Design the panel that closes the gap between a mower's wide chassis wall and its narrower nose. The right-hand one is described; the left is its mirror image. Datum: x rearward from the front axle, y from the middle, z from the ground, in mm.

- It is welded to the wall's edge from (100, 400, 386) to (−14, 400, 403).
- It is welded to a lower panel along the line from (100, 400, 386) to the nose's corner at (−148, 193.5, 268).
- The upper edge is free.
- The outer face shows a recessed three-cornered field with corners at (60, 392, 386), (−12, 388, 394) and (−126, 223, 287). A separate plate, lapping 3 mm all round, closes it from behind.
- It pushes through brambles and carries no machine load.
- 600 a year, both hands together.

Three given points fix a plane, so the panel can be flat. It needs no bend, and the same blank turned over serves the other side. I cut it by laser from 2 mm S235, which is stiff enough for brambles and thick enough to weld to the wall.

Two edges follow the weld lines, 115 mm along the wall and 344 mm along the lower panel. If the upper edge ran straight from the wall to the nose's corner, the sheet would end in an 18° point that burns away under the torch. It therefore runs to (−143, 214, 283) instead, and a short edge of 26 mm leads from there to the nose's corner. This opens the point to 36°, which is still slender, so the weld along the lower panel ends 10 mm before it, where the sheet is 7 mm wide.

The recessed field is a window cut through the sheet, so it is 2 mm deep once the rear plate is on. Its corners have radii of 2 to 4 mm.

CAD program (FreeCAD, mm):

```python
"""Cheek, the right-hand one, laid flat: the origin is its corner at (100, 400, 386), x runs forward along the wall's edge, y toward the nose, and the outer face is on z = 0."""

import FreeCAD as App
import Part
from FreeCAD import Vector

WALL_Y = 400
NOSE_HALF = 190
NOSE_CAP_T = 3
CHEEK_T = 2
CHEEK_ROOT = (100, 386)
CHEEK_KNEE = (-14, 403)
CHEEK_TIP = (-148, 268)
CHEEK_BROW = (-143, 283)
CHEEK_WINDOW = [(60, 386, 4), (-12, 394, 3), (-126, 287, 2)]


def outline(*corners):
    """A plate, CHEEK_T thick, through corners (x, y) or (x, y, radius)."""
    points = [Vector(c[0], c[1], 0) for c in corners]
    plate = Part.Face(Part.makePolygon(points + points[:1])).extrude(Vector(0, 0, CHEEK_T))
    for x, y, r in (c for c in corners if len(c) > 2):
        middle = Vector(x, y, CHEEK_T / 2)
        plate = plate.makeFillet(r, [e for e in plate.Edges if e.CenterOfMass.distanceToPoint(middle) < 0.001])
    return plate


def cheek_corners(side):
    """Root and knee lie on the wall's inside; the tip lies at the nose cap."""
    return [Vector(x, side * y, z) for (x, z), y in ((CHEEK_ROOT, WALL_Y), (CHEEK_KNEE, WALL_Y), (CHEEK_TIP, NOSE_HALF + NOSE_CAP_T + 0.5))]


def cheek_plane(side):
    """The cheek's origin and its x, y and z directions."""
    root, knee, tip = cheek_corners(side)
    x_dir = (knee - root).normalize()
    z_dir = (knee - root).cross(tip - root).normalize()
    return root, x_dir, z_dir.cross(x_dir), z_dir


def on_cheek(*corners):
    """Corners in side view, laid out in the cheek's plane."""
    root, x_dir, y_dir, z_dir = cheek_plane(1)
    placed = []
    for x, z, *r in corners:
        dx, dz = x - root.x, z - root.z
        d = Vector(dx, -(z_dir.x * dx + z_dir.z * dz) / z_dir.y, dz)
        placed.append((d.dot(x_dir), d.dot(y_dir), *r))
    return placed


cheek = outline(*on_cheek(CHEEK_ROOT, CHEEK_KNEE, CHEEK_BROW, (*CHEEK_TIP, 0.8)))
cheek = cheek.cut(outline(*on_cheek(*CHEEK_WINDOW)))

result = cheek
Part.show(result)
```
